A servo motor hangs shaft-down over a gear chamber and needs a pinion that reaches the wheel below. All distances are from the motor's flange face, downward.

- **Motor:** shaft 22 mm across and 55 mm long, with a 6 mm key and an M6 thread 18 mm deep in its end. The pilot stands 6 mm out of the flange.
- **Wheel:** 70 teeth, module 2.5, 20° pressure angle, teeth from 75 to 91 mm, axis 111.25 mm to one side.
- **Well round the pinion:** 62 mm across at the teeth, narrowing to 56 mm at its floor, 97 mm down.
- **Reducer under the wheel:** its case, 182 mm across and on the wheel's axis, reaches up to 95 mm.

The drive limits peak torque to 11 N m, at up to 3,000 rpm. The pinion runs in grease, reverses constantly and must not work loose along the shaft. The motor has to come out upward with the pinion on it. Yearly need: 300.

The wheel starts 20 mm beyond the end of the shaft, so the pinion is a long sleeve with its teeth at the far end. The centre distance gives 19 teeth and a 52.5 mm tip circle, which passes the well. The teeth are 20 mm wide and overlap the wheel by 2 mm at each side. They end 2 mm above the reducer's case, which reaches 6 mm under them.

The hub is 40 mm across and grips the shaft over 46 mm. It ends 3 mm short of the motor's pilot. An 8 mm web with an 18 mm hole lies against the shaft's end. An M6 screw, set in thread lock, draws it tight through a hardened washer 25 mm across and 4 mm thick, which spans the hole. The washer and head sit in a 29 mm bore, which is open at the toothed end. The key carries the torque.

At 11 N m the tooth force is 11 / 0.02375 = 463 N. I choose 16MnCr5, turned, broached, hobbed and case-hardened. The shaft bore is ground last, so that the teeth run true.

CAD program (CadQuery, mm):

```python
"""Pinion on the motor of J1, the robot's first axis.

z points up along the shaft, and the motor's flange face lies at z = 372: a place so many mm below that face is at 372 less that distance.
"""

import math
import cadquery as cq

KEYWAY = {3: 1.4, 4: 1.8, 5: 2.3, 6: 2.8, 8: 3.3}  # DIN 6885-1: width and depth in the hub
EDGE = 0.5
BACKLASH = 0.12
MOTOR_SHAFT, MOTOR_REACH, MOTOR_KEY = 22, 55, 6
MODULE, TEETH, LOW, HIGH = 2.5, 19, 279, 299
J1_MOTOR_Z = 372
J1_SHAFT_END, J1_PINION_WEB, J1_PINION_TOP = J1_MOTOR_Z - MOTOR_REACH, 309, 363  # a screw draws the web against the end of the motor's shaft
BORE = MOTOR_SHAFT + 0.01


def tooth_gap(m, teeth, low, high):
    """The gap on +x between two involute teeth of 20 degrees."""
    r = m * teeth / 2
    base, root = r * math.cos(math.radians(20)), r - 1.25 * m

    def involute(radius):
        a = math.acos(min(base / radius, 1))
        return math.tan(a) - a

    def half_gap(radius):
        return (math.pi * m / 2 + BACKLASH) / (2 * r) - involute(r) + involute(radius)

    foot = max(root + 0.35 * m, base)
    tip = r + 1.2 * m
    flank = [(q * math.cos(half_gap(q)), q * math.sin(half_gap(q))) for q in (foot, (foot + tip) / 2, tip)]
    opposite = [(x, -y) for x, y in flank]
    half_root = flank[0][1] - 0.12 * m
    return (
        cq.Workplane("XY", origin=(0, 0, low))
        .moveTo(*flank[0])
        .threePointArc(flank[1], flank[2])
        .lineTo(*opposite[2])
        .threePointArc(opposite[1], opposite[0])
        .lineTo(root, -half_root)
        .lineTo(root, half_root)
        .close()
        .extrude(high - low)
    )


# The turned blank, with its square outer edges chamfered
smallest = cq.selectors.RadiusNthSelector(0)
largest = cq.selectors.RadiusNthSelector(-1)
result = (
    cq.Workplane("XZ")
    .polyline([
        (52.5 / 2, LOW), (52.5 / 2, HIGH), (40 / 2, HIGH), (40 / 2, J1_PINION_TOP),
        (BORE / 2, J1_PINION_TOP), (BORE / 2, J1_SHAFT_END),
        (18 / 2, J1_SHAFT_END), (18 / 2, J1_PINION_WEB),
        (29 / 2, J1_PINION_WEB), (29 / 2, LOW),
    ])
    .close()
    .revolve(360, (0, 0, 0), (0, 1, 0))
    .edges(smallest + largest).chamfer(EDGE)
    .faces("<Z").edges(smallest).chamfer(EDGE)
    .faces(">Z").edges().chamfer(EDGE)
)

# Keyway
keyway = cq.Workplane("XY", origin=(0, 0, LOW)).box(
    MOTOR_SHAFT / 2 + KEYWAY[MOTOR_KEY], MOTOR_KEY, J1_PINION_TOP - LOW, centered=(False, True, False)
)
result = result.cut(keyway)

# Teeth, with one on +x
gap = tooth_gap(MODULE, TEETH, LOW, HIGH)
for i in range(TEETH):
    result = result.cut(gap.rotate((0, 0, 0), (0, 0, 1), (i + 0.5) * 360 / TEETH))
```
